- Frame and cylinder of a 60 g air gripper. Datum: front face and cylinder axis; mm.
- Two jaws, 6.93 thick, swing on 2.5 x 15.8 pins, 6 back and 10 either side. They sweep 10.4 back near the axis, 10 elsewhere.
- Along the axis: rod 4.95; seal 5 x 8 x 2; plate 11.04 x 1.5, ending at 19.5; piston seal for a 12 bore, working to 29.7.
- End cap from 31.1: 12.74 land, 11 x 1 O-ring, 13.9 flange ending at 36.1, then a DIN 472 14 x 1 clip.
- Two M3 x 0.5 air fittings; 0.7 MPa, proof 1.05.
- Brackets: two M3 on one side at 22.5, 10 apart; two M3 on the rear, opposite corners of 22 x 10.
- Switches 4 round, 5 high, flush in both sides.
- Room: 32 wide, 18 thick.
- 3,000 a year.

Low mass and an undercut groove for the switches point to an aluminium extrusion. I saw it to 38 mm, mill and bore it, then anodise it for wear.

The section is 28 x 16 mm, which leaves 2 mm of wall over the 12 mm bore. That is too thin for a fitting, so both ports enter a narrow side beside the groove, with fine ducts to the chambers.

Every bore on the cylinder's axis opens to the rear, so one clamping keeps rod guide and cylinder in line. The steps to 12.8 and 14 mm have 20 degree ramps that lead the seals in. The clip groove is 14.6 mm and leaves 0.7 mm of wall. The cap's 135 N at proof pressure loads it lightly.

The jaw slot is 7 mm wide and 10.2 mm deep, and 11 mm deep in the middle where the arms swing back. Each cheek has an M2.5 hole at each pin, so set screws hold the pins without standing proud.

CAD program (CadQuery, mm):

```python
"""Body."""

import math
import cadquery as cq

BODY_L, BODY_W, BODY_T, BODY_EDGE_R = 38, 28, 16, 0.3
GROOVE_D, GROOVE_MOUTH, GROOVE_Y, GROOVE_LIP_R = 4.2, 3.4, 10.8, 0.2  # C-slot for 4 mm round cylinder switches up to 5 high
SLOT_W, SLOT_DEPTH = 7, 10.2
FORK_ROOM_L, FORK_ROOM_DEPTH = 15.5, 11  # the slot is deeper where the forks swing back
PIVOT_X = 6
PIVOT_Y = 10
PIVOT_D = 2.5
ANODISE, PIN_SLIP = 0.02, 0.01  # the most that anodising closes a hole, and the pin's least play after it
SET_D = 2.5
SET_DEPTH = 3.8
SET_Z = 5.75
M3, M3_PITCH, M3_DEPTH, M3_DRILL_DEPTH = 3, 0.5, 5, 6.5
DRILL_POINT, MOUTH_BREAK, EDGE_BREAK, LEAD_IN = 140, 0.1, 0.2, 0.3
HOLE_Z, MOUNT_X = 5, 22.5
SIDE_MOUNTS = [(MOUNT_X, HOLE_Z), (MOUNT_X, -HOLE_Z)]  # x, z
SET_HOLES = [(PIVOT_X, SET_Z), (PIVOT_X, -SET_Z)]  # x, z
REAR_MOUNT_Y = 11
REAR_MOUNTS = [(-REAR_MOUNT_Y, HOLE_Z), (REAR_MOUNT_Y, -HOLE_Z)]  # y, z
CLOSE_PORT, OPEN_PORT = (20, -HOLE_Z), (31.7, HOLE_Z)  # x, z of the M3 x 0.5 ports in the far side
DUCTS = {CLOSE_PORT: (1.2, 12), OPEN_PORT: (0.8, 10.6)}  # diameter, depth; the finer one throttles the exhaust of the closing stroke
ROD_D = 5
SEAL_D = 8
SEAL_ROOM = 2.2
PLATE_D = 11
PLATE_T = 1.5
BORE_D = 12
BORE_FLOOR = 19.5
STROKE = 3.6
CAP_BORE_D, CAP_MOUTH_D, RAMP_ANGLE = 12.8, 13.5, 20  # the opening duct ends in this wider bore, which the piston seal passes freely
SEAT_D, CLIP_D, CLIP_T, CLIP_GROOVE_W = 14, 14.6, 1, 1.1  # DIN 472 14 x 1 and its groove
CUSHION_T = 1
MAGNET_CAP_T = 1
PISTON_L = 6
CAP_L = 5
FLANGE_T = 0.8
PIVOT_HOLE_D = PIVOT_D + PIN_SLIP + ANODISE
PLATE_X = BORE_FLOOR - PLATE_T
SEAL_X = PLATE_X - SEAL_ROOM
MAGNET_CAP_X = BORE_FLOOR + CUSHION_T
PISTON_X = MAGNET_CAP_X + MAGNET_CAP_T
NUT_X = PISTON_X + PISTON_L
CAP_X = NUT_X + STROKE
CLIP_X = CAP_X + CAP_L
CLIP_GROOVE_X = CLIP_X + CLIP_T - CLIP_GROOVE_W  # the air holds cap and clip against the groove's rear wall
SEAT_X = CLIP_GROOVE_X - FLANGE_T


def drill_point(d):
    """Length of the cone at the tip of a drill."""
    return d / 2 / math.tan(math.radians(DRILL_POINT / 2))


def turned(*points):
    """A round tool along z, from its half profile of (radius, z) points."""
    return cq.Workplane("XZ").polyline(points).close().revolve(360, (0, 0), (0, 1)).val()


def drilling(d, depth):
    """What a drill takes out below z = 0."""
    return turned((0, 0), (0, -depth - drill_point(d)), (d / 2, -depth), (d / 2, 0))


def ramp_length(bore, mouth):
    """Length of the cone that leads a seal into its bore."""
    return (mouth - bore) / 2 / math.tan(math.radians(RAMP_ANGLE))


def on_side(side, x, z):
    """A place on the near (-1) or far (1) narrow side of the body, looking outward."""
    return cq.Location((x, side * BODY_W / 2, z), (-90 * side, 0, 0))


def extrusion():
    """The extruded section, with a switch groove in each narrow side."""
    neck_y = GROOVE_Y + math.sqrt((GROOVE_D / 2) ** 2 - (GROOVE_MOUTH / 2) ** 2)
    groove = (
        cq.Workplane("YZ")
        .moveTo(GROOVE_Y + GROOVE_D, -GROOVE_MOUTH / 2)
        .lineTo(neck_y, -GROOVE_MOUTH / 2)
        .threePointArc((GROOVE_Y - GROOVE_D / 2, 0), (neck_y, GROOVE_MOUTH / 2))
        .lineTo(GROOVE_Y + GROOVE_D, GROOVE_MOUTH / 2)
        .close()
        .extrude(BODY_L)
    )
    return (
        cq.Workplane("YZ")
        .rect(BODY_W, BODY_T)
        .extrude(BODY_L)
        .edges("|X")
        .fillet(BODY_EDGE_R)
        .cut(groove)
        .cut(groove.rotate((0, 0, 0), (1, 0, 0), 180))
        .edges("|X")
        .filter(lambda e: abs(abs(e.Center().z) - GROOVE_MOUTH / 2) < 1e-4)
        .fillet(GROOVE_LIP_R)
    )


# A length of the extrusion, its end edges broken
body = (
    cq.Workplane("XY")
    .box(BODY_L, BODY_W, BODY_T, centered=(False, True, True))
    .faces("|X")
    .edges()
    .chamfer(EDGE_BREAK)
    .intersect(extrusion())
)

# Jaw slot with a lead-in at its front, and room for the forks
jaw_slot = (
    cq.Workplane("XZ")
    .polyline([
        (0, -SLOT_W / 2 - LEAD_IN),
        (LEAD_IN, -SLOT_W / 2),
        (SLOT_DEPTH, -SLOT_W / 2),
        (SLOT_DEPTH, SLOT_W / 2),
        (LEAD_IN, SLOT_W / 2),
        (0, SLOT_W / 2 + LEAD_IN),
    ])
    .close()
    .extrude(BODY_W / 2, both=True)
)
fork_room = cq.Workplane("YZ").slot2D(FORK_ROOM_L, SLOT_W).extrude(FORK_ROOM_DEPTH)
body = body.cut(jaw_slot).cut(fork_room)

# Rod guide, seal recess, plate seat, cylinder, cap bore and clip seat, all open to the rear
bores = (
    cq.Workplane("XY")
    .polyline([
        (FORK_ROOM_DEPTH, 0),
        (FORK_ROOM_DEPTH, ROD_D / 2 + LEAD_IN),
        (FORK_ROOM_DEPTH + LEAD_IN, ROD_D / 2),
        (SEAL_X, ROD_D / 2),
        (SEAL_X, SEAL_D / 2),
        (PLATE_X - LEAD_IN, SEAL_D / 2),
        (PLATE_X, SEAL_D / 2 + LEAD_IN),
        (PLATE_X, PLATE_D / 2),
        (BORE_FLOOR - EDGE_BREAK, PLATE_D / 2),
        (BORE_FLOOR, PLATE_D / 2 + EDGE_BREAK),
        (BORE_FLOOR, BORE_D / 2),
        # Ramps for the piston seal and the cap's O-ring
        (CAP_X - ramp_length(BORE_D, CAP_BORE_D), BORE_D / 2),
        (CAP_X, CAP_BORE_D / 2),
        (SEAT_X - ramp_length(CAP_BORE_D, CAP_MOUTH_D), CAP_BORE_D / 2),
        (SEAT_X, CAP_MOUTH_D / 2),
        (SEAT_X, SEAT_D / 2),
        # Clip groove
        (CLIP_GROOVE_X, SEAT_D / 2),
        (CLIP_GROOVE_X, CLIP_D / 2),
        (CLIP_GROOVE_X + CLIP_GROOVE_W, CLIP_D / 2),
        (CLIP_GROOVE_X + CLIP_GROOVE_W, SEAT_D / 2),
        (BODY_L - LEAD_IN, SEAT_D / 2),
        (BODY_L, SEAT_D / 2 + LEAD_IN),
        (BODY_L, 0),
    ])
    .close()
    .revolve(360, (0, 0), (1, 0))
)
body = body.cut(bores)

# Pivot holes through both cheeks, and two set screw holes in each cheek
body = (
    body.faces(">Z")
    .workplane(origin=(0, 0, 0))
    .pushPoints([(PIVOT_X, PIVOT_Y), (PIVOT_X, -PIVOT_Y)])
    .cskHole(PIVOT_HOLE_D, PIVOT_HOLE_D + 2 * MOUTH_BREAK, 90)
)
set_hole = turned(
    (0, 0),
    (0, -SET_DEPTH),
    (SET_D / 2, -SET_DEPTH),
    (SET_D / 2, -MOUTH_BREAK),
    (SET_D / 2 + MOUTH_BREAK, 0),
)
for side in (-1, 1):
    for x, z in SET_HOLES:
        body = body.cut(set_hole.moved(on_side(side, x, z)))

# M3 mounting holes and ports
tap_drill_d = M3 - M3_PITCH
m3_hole = turned(
    (0, 0),
    (0, -M3_DRILL_DEPTH - drill_point(tap_drill_d)),
    (tap_drill_d / 2, -M3_DRILL_DEPTH),
    (tap_drill_d / 2, -M3_DEPTH),
    (M3 / 2, -M3_DEPTH),
    (M3 / 2, -MOUTH_BREAK),
    (M3 / 2 + MOUTH_BREAK, 0),
)
side_mounts = [on_side(-1, *hole) for hole in SIDE_MOUNTS]
rear_mounts = [cq.Location((BODY_L, y, z), (0, 90, 0)) for y, z in REAR_MOUNTS]
ports = [on_side(1, *port) for port in DUCTS]
for place in side_mounts + rear_mounts + ports:
    body = body.cut(m3_hole.moved(place))
for port, duct in zip(ports, DUCTS.values()):
    body = body.cut(drilling(*duct).moved(port))

result = body
```
